A walking mortar-levelling robot raises itself on a cranked shaft, and this part turns the shaft's rotation into a 32 mm stroke at each end. It sits on a 20 mm shaft seat against a shoulder, which is the datum, with a 6 × 6 × 14 mm key centred 8 mm out and a 26 mm sleeve clamping it at 16 mm; it carries a 60 × 78 × 10 mm bearing, centred 8 mm from the datum and 16 mm off the shaft's axis, whose inner ring is 66 mm outside. A stuck foot can put 40 N m through one of them, and 400 are needed a year.

The bearing's bore and the 16 mm offset almost settle the shape. A 60 mm disc with a 20 mm bore 16 mm off centre keeps 30 − 16 − 10 = 4 mm of wall at its thinnest. I put the keyway on the opposite, thick side, so that it doesn't cut into that wall.

The part is C45, turned, then bored off centre and broached. At 40 N m the key pushes with 40 / 0.010 = 4,000 N on about 2.5 × 8 mm, or 200 MPa, which this steel carries.

A 65 mm flange, 3 mm thick, sets the bearing's place. It stays below the inner ring's 66 mm, so it can't rub on the outer ring. The bearing seat is 60.02 mm for a light press fit, and the bore is 20.02 mm so that the part slides onto the shaft. The bore has a lead-in on the shoulder side.

CAD program (OpenSCAD, mm):

```openscad
// Eccentric.

$fn = 180;
eps = 0.01;

LEAD_IN = 0.5;  // chamfer on bores, spigots and shaft ends
GRIP = 0.02;  // interference of a pressed bearing or dowel
THROW = 16;
ECCENTRIC_Y = 100;
ECCENTRIC_L = 16;
LINK_Y = 103;
BEARING_6812 = [60, 78, 10, 66];

ECCENTRIC_BORE = 20.02;
ECCENTRIC_KEYWAY = [6.04, 12.8];
FLANGE_D = 65;
FLANGE_L = LINK_Y - ECCENTRIC_Y;
SPIGOT_D = BEARING_6812[0] + GRIP;

// A round piece with a flange and a spigot, with a lead-in at each free edge.
module turned() {
    rotate_extrude()
        polygon([
            [0, 0],
            [FLANGE_D / 2 - LEAD_IN, 0],
            [FLANGE_D / 2, LEAD_IN],
            [FLANGE_D / 2, FLANGE_L - LEAD_IN],
            [FLANGE_D / 2 - LEAD_IN, FLANGE_L],
            [SPIGOT_D / 2, FLANGE_L],
            [SPIGOT_D / 2, ECCENTRIC_L - LEAD_IN],
            [SPIGOT_D / 2 - LEAD_IN, ECCENTRIC_L],
            [0, ECCENTRIC_L]
        ]);
}

// A through bore with a lead-in at its mouth, at z = 0.
module seat(d, l) {
    translate([0, 0, -eps])
        cylinder(d = d, h = l + 2 * eps);
    translate([0, 0, -eps])
        cylinder(r1 = d / 2 + LEAD_IN + eps, r2 = d / 2, h = LEAD_IN + eps);
}

difference() {
    turned();
    translate([-THROW, 0, 0]) {
        seat(ECCENTRIC_BORE, ECCENTRIC_L);
        translate([0, -ECCENTRIC_KEYWAY[0] / 2, -eps])
            cube([ECCENTRIC_KEYWAY[1], ECCENTRIC_KEYWAY[0], ECCENTRIC_L + 2 * eps]);
    }
}
```
